Closes the inboard side of a hub-motor wheel and turns with it on a fixed 20 mm axle. Heights run outward from the rim's end face.
- Rim: bore 112 mm, six M4 threads on a 120 mm circle. The tyre leaves 138.6 mm round the rim's end. The cover is set on the rim with liquid sealant.
- Motor: the rotor's air gap is 0.5 mm. The rotor ring ends at -2.7 mm, the fixed windings at -3.5 mm.
- Bearing 6004 (20 x 42 x 12), from -2.5 to 9.5 mm; its outer ring turns.
- Lip seal 20 x 35 x 7, from 11 to 18 mm.
- On some wheels a brake disc with a 44.2 mm square hole, its corners rounded to a 50.2 mm circle, sits from 13 to 17 mm and takes 6 N m. The brake's housing starts at 10 mm, with a 52 mm bore.
- Wheel load 440 N in a knock; dust and splashes.
- 200 a year, all alike.

The air gap is only 0.5 mm, so the spigot and the bearing seat are turned in one chucking. The spigot is 111.88 mm in the 112 mm bore, which can shift the rotor by 0.06 mm at most. The bearing seat is 0.025 mm under size, because an outer ring that turns under a fixed load would creep in a loose fit.

I turn the cover from 6061-T6. The flange is 138 mm across and 5 mm thick, enough to sink the M4 heads. The face rises to 8 mm and stays 2 mm clear of the brake. Six pockets, 5 mm deep, are milled inside and leave 5 mm ribs between hub and flange.

The hub is 50 mm round. Its last 7 mm are milled to a 44 mm square that drives the disc and still leaves 4.5 mm of wall round the seal. Every cover gets the square, so one part fits all wheels. Tumbling removes burrs, and the aluminium stays bare.

The model, in FreeCAD:

```python
"""Inner cover. z runs outward from the wheel's middle; the rim's end face, the brief's zero, lies at z = 20."""

import math
import FreeCAD as App
import Part
from FreeCAD import Vector

CLEARANCE = {3: 3.4, 4: 4.5, 5: 5.5, 6: 6.6}
SUNK_HEAD = 2.24  # ISO 10642 head, in diameters
LEAD_IN = 0.5
RIM_BORE = 112
RIM_HALF = 20
COVER_D, COVER_FACE, COVER_SCREW_R, COVER_SCREWS = 138, 25, 60, 6
DOME_FOOT = 102
DOME_STEP = 2
DOME_D = 88
DOME_TOP = 28
COVER_IN, COVER_PLAY, RIB, RIB_DEPTH, RIB_SPAN = 17.5, 0.12, 5, 5, (26, 51)
INNER_BEARING = (20, 42, 12)
SEAL = (20, 35, 7)
INNER_PRESS = 0.025
HUB_D = 50
HUB_END = 38
HUB_SQUARE, HUB_SQUARE_L = 44, 7  # the square on the inner cover's hub drives the brake's disc
POCKET_R = 5.5
Z = Vector(0, 0, 1)


def polar(r, degrees):
    return r * math.cos(math.radians(degrees)), r * math.sin(math.radians(degrees))


def ring(r, count, z):
    return [Vector(*polar(r, 360 * k / count), z) for k in range(count)]


def chamfered(profile):
    """The corners of a closed profile; a corner with a third number is chamfered by it."""
    corners = []
    for k, (r, z, *size) in enumerate(profile):
        for other in (profile[k - 1], profile[(k + 1) % len(profile)]) if size else ():
            share = size[0] / math.dist((r, z), other[:2])
            corners.append((r + (other[0] - r) * share, z + (other[1] - z) * share))
        if not size:
            corners.append((r, z))
    return corners


def half_section(profile):
    """The face of a turned piece, from (radius, z) corners."""
    points = [Vector(r, 0, z) for r, z in chamfered(profile)]
    return Part.Face(Part.makePolygon(points + points[:1]))


def drilled(places, d, depth):
    return [Part.makeCylinder(d / 2, depth, p - Z * depth) for p in places]


def mouth(places, d, size):
    """A 45 degree lead-in or countersink on a hole of diameter d."""
    return [Part.makeCone(d / 2, d / 2 + size, size, p - Z * size) for p in places]


def countersunk(places, m, depth):
    holes = drilled(places, CLEARANCE[m], depth)
    return holes + mouth(places, CLEARANCE[m], (SUNK_HEAD * m - CLEARANCE[m]) / 2)


INNER_BEARING_END = COVER_IN + INNER_BEARING[2]
COVER_EDGE = [((RIM_BORE - COVER_PLAY) / 2, COVER_IN, LEAD_IN), ((RIM_BORE - COVER_PLAY) / 2, RIM_HALF), (COVER_D / 2, RIM_HALF), (COVER_D / 2, COVER_FACE, 1.5), (DOME_FOOT / 2, COVER_FACE), (DOME_FOOT / 2, COVER_FACE + DOME_STEP), (DOME_D / 2, DOME_TOP)]
INNER_SEAT, SEAL_SEAT = (INNER_BEARING[1] - INNER_PRESS) / 2, HUB_END - SEAL[2]
INNER_COVER = [(INNER_SEAT, COVER_IN, LEAD_IN), *COVER_EDGE, (HUB_D / 2, DOME_TOP), (HUB_D / 2, HUB_END, 1.5), (SEAL[1] / 2, HUB_END, LEAD_IN), (SEAL[1] / 2, SEAL_SEAT), (16, SEAL_SEAT), (16, INNER_BEARING_END), (INNER_SEAT, INNER_BEARING_END)]
COVER_HOLES = ring(COVER_SCREW_R, COVER_SCREWS, COVER_FACE)


def rib_pocket():
    """The pocket between two ribs of a cover."""
    half = 180 / COVER_SCREWS
    height = COVER_IN + RIB_DEPTH
    band = Part.makeCylinder(RIB_SPAN[1], height).cut(Part.makeCylinder(RIB_SPAN[0], height))
    apex = Vector(*polar(RIB / 2 / math.sin(math.radians(half)), half), 0)
    corners = [apex, apex + Vector(COVER_D, 0, 0), apex + Vector(*polar(COVER_D, 2 * half), 0)]
    wedge = Part.Face(Part.makePolygon(corners + corners[:1])).extrude(Z * height)
    pocket = band.common(wedge)
    upright = [e for e in pocket.Edges if e.BoundBox.ZLength > height / 2]
    return pocket.makeFillet(POCKET_R, upright)


def hub_cover(profile):
    cover = half_section(profile).revolve(Vector(0, 0, 0), Z, 360)
    pocket = rib_pocket()
    for k in range(COVER_SCREWS):
        cover = cover.cut(pocket.rotated(Vector(0, 0, 0), Z, 360 * k / COVER_SCREWS))
    for hole in countersunk(COVER_HOLES, 4, COVER_FACE - RIM_HALF):
        cover = cover.cut(hole)
    return cover


def make_inner_cover():
    bottom = HUB_END - HUB_SQUARE_L
    around = Part.makeCylinder(HUB_D, HUB_SQUARE_L, Vector(0, 0, bottom))
    square = Part.makeBox(HUB_SQUARE, HUB_SQUARE, HUB_SQUARE_L, Vector(-HUB_SQUARE / 2, -HUB_SQUARE / 2, bottom))
    return hub_cover(INNER_COVER).cut(around.cut(square)).removeSplitter()


result = make_inner_cover()
Part.show(result)
```
